Seven of these make a fan wheel that must move 1,000 m³/h against 240 Pa at 1,400 rpm, and up to 1,275 m³/h when the filter is clean. The wheel's flat back disc is the datum; it is 355 across and 1.5 thick. Above it sits a spun shroud, also 1.5 thick. Its middle surface is 63 up at the rim and rises inward at 12°, then bends on a 20 radius into a collar of 120 inner radius. Both are aluminium 5052. Seen from the shroud side, the wheel turns clockwise. The blade spans the space between them, from about the collar to the rim, and has to hold itself and the shroud in place while the wheel is joined. Air is at 5 to 40 °C. With 28,000 needed a year, forming must be quick.

At the collar the wheel moves at 17.7 m/s and air enters at 4.4 to 5.6 m/s, so it arrives at 14 to 18°. The blade meets it at 20° and leaves the rim at 34°, leaning backward. One 250 radius gives both angles, so a single roll forms it.

It is 1.5 aluminium 5052, blanked from strip, and welds to both discs. A blade of 32 g is flung out with about 100 N; bending between the discs then stresses it by some 20 MPa.

Two tabs 13 long drop into the back disc and fix place and angle. One peg, 3.5 wide, enters a hole in the shroud, so seven blades centre it before welding. The top edge follows the shroud's bend and cone 0.2 below.

CAD program (build123d, mm):

```python
"""Impeller blade. The wheel's axis is x = y = 0, and the upper face of its back plate is z = 0."""

from math import cos, radians, sin, tan
from build123d import *

PLATE_T = 1.5
RING_T = 1
THROAT_R = 117
RING_DEPTH = 34
WHEEL_R, WHEEL_Z = 177.5, -125  # the back plate's upper face, from the top of the fan's housing; only EYE_H uses it
EYE_GAP, EYE_OVERLAP = 2.5, 4
EYE_R = THROAT_R + RING_T / 2 + EYE_GAP + PLATE_T / 2
EYE_H = PLATE_T + EYE_OVERLAP - RING_DEPTH - WHEEL_Z
SHROUD_H, SHROUD_SLOPE, SHROUD_BEND = 63, 12, 20
BLADE_R = 250
BLADE_CENTRE = 143
BLADE_FROM, BLADE_TO = 17, 43
BLADE_TABS, TAB_ARC = (21, 36), 3
BLADE_PEG = 34
PEG_ARC = 0.8
PEG_H = 2.5
WELD_GAP = 0.2


def shroud_height(r):
    """The middle of the shroud's cone over the back plate."""
    return SHROUD_H + (WHEEL_R - r) * tan(radians(SHROUD_SLOPE))


def blade_point(angle, radius=BLADE_R):
    return Vector(radius * cos(radians(angle)) - BLADE_CENTRE, radius * sin(radians(angle)))


def blade_height(angle):
    """The top edge follows the shroud's bend and cone, a weld gap below them."""
    r, slope, below = blade_point(angle, BLADE_R + PLATE_T / 2).length, radians(SHROUD_SLOPE), PLATE_T / 2 + WELD_GAP
    inward, bend = EYE_R + SHROUD_BEND - r, SHROUD_BEND + below
    if inward > bend * sin(slope):
        return shroud_height(EYE_R + SHROUD_BEND) + SHROUD_BEND / cos(slope) - (bend ** 2 - inward ** 2) ** 0.5
    return shroud_height(r) - below / cos(slope)


def blade_strip(start, arc, width):
    with BuildSketch() as strip:
        with BuildLine():
            CenterArc((-BLADE_CENTRE, 0), BLADE_R, start, arc)
        trace(line_width=width)
    return strip.sketch


with BuildPart() as blade:
    with BuildSketch():
        add(blade_strip(BLADE_FROM, BLADE_TO - BLADE_FROM, PLATE_T))
    extrude(amount=EYE_H)
    for angle in range(BLADE_FROM - 1, BLADE_TO + 2):
        with BuildSketch(Plane(Location(blade_point(angle), angle) * Plane.XZ.location)):
            with Locations((0, blade_height(angle))):
                Rectangle(2 * PLATE_T, SHROUD_H, align=(Align.CENTER, Align.MIN))
    loft(mode=Mode.SUBTRACT)
    with BuildSketch():
        add(blade_strip(BLADE_PEG - PEG_ARC / 2, PEG_ARC, PLATE_T))
    extrude(amount=blade_height(BLADE_PEG) + PEG_H)
    with BuildSketch():
        for start in BLADE_TABS:
            add(blade_strip(start, TAB_ARC, PLATE_T))
    extrude(amount=-PLATE_T)

result = blade.part
```
